A steel worm in a prosthetic thumb needs a bearing at its free end, which steadies a 2 mm journal and takes up to 150 N of outward thrust from a 3.2 mm shoulder; 400 are needed a year. Taking the worm's axis as y = 0, with y towards its gear, the only support is the end of an aluminium post from y = −8 to −3, level with the shoulder, 12.3 mm wide on the narrower of two mounts, and cut into by an 11 mm bore round the axis. The gear's outside has a radius of 14.5 mm about a centre at y = 18, which lies 4 mm below the post's end, and it must turn freely; running is slow, greased and intermittent.

The bearing has to hang out over the gear from one side, so I make it a flat bracket that is its own bush. Phosphor bronze does both jobs. It is laser-cut from 2.28 mm sheet, with the hole reamed to 2.07 mm. Nickel covers the outside, but the bearing faces stay bare.

The foot is 12 mm wide and covers the post. It narrows to a round nose of 3 mm radius, whose tip clears the gear by √(15² + 4²) − 14.5 = 1.0 mm. One millimetre more reach would leave almost nothing.

The thrust lifts the nose, so the plate bends most at its screws, with 150 × 6 = 900 N mm. Between and beside the two 2.2 mm holes that is about 140 MPa.

Two M2 screws stand 4.1 mm either side of the axis at y = −6. Prying about the back edge loads each with 150 × 8 / 2 / 2 = 300 N, which an M2 steel screw bears.

CAD program (FreeCAD, mm):

```python
"""Worm cap. The bearing of a worm's tip, which takes its thrust off the gearhead"""

import math
import FreeCAD as App
import Part
from FreeCAD import Vector

RUN = 0.07  # a reamed hole over the pin that turns in it
WORM_JOURNAL = 2
WORM_CAP_T = 2.28
WORM_CAP_W = 12
WORM_CAP_SCREWS = [(-4.1, -6), (4.1, -6)]
WORM_POST = (-8, -3)


def polar(radius, angle):
    return Vector(radius * math.cos(math.radians(angle)), radius * math.sin(math.radians(angle)), 0)


(back, front), half = WORM_POST, WORM_CAP_W / 2
sides = Part.makePolygon([
    polar(3, 145),
    Vector(-half, front, 0),
    Vector(-half, back, 0),
    Vector(half, back, 0),
    Vector(half, front, 0),
    polar(3, 35),
])
nose = Part.Arc(polar(3, 35), polar(3, 90), polar(3, 145)).toShape()
plan = Part.Face(Part.Wire(sides.Edges + [nose]))
cap = plan.extrude(Vector(0, 0, WORM_CAP_T))

corners = [e for e in cap.Edges if e.BoundBox.ZLength > WORM_CAP_T / 2 and e.CenterOfMass.y < 0]
cap = cap.makeFillet(1, corners)

holes = [Part.makeCylinder((WORM_JOURNAL + RUN) / 2, WORM_CAP_T + 2, Vector(0, 0, -1))]
for x, y in WORM_CAP_SCREWS:
    holes.append(Part.makeCylinder(2.2 / 2, WORM_CAP_T + 2, Vector(x, y, -1)))
cap = cap.cut(holes)

result = cap
Part.show(result)
```
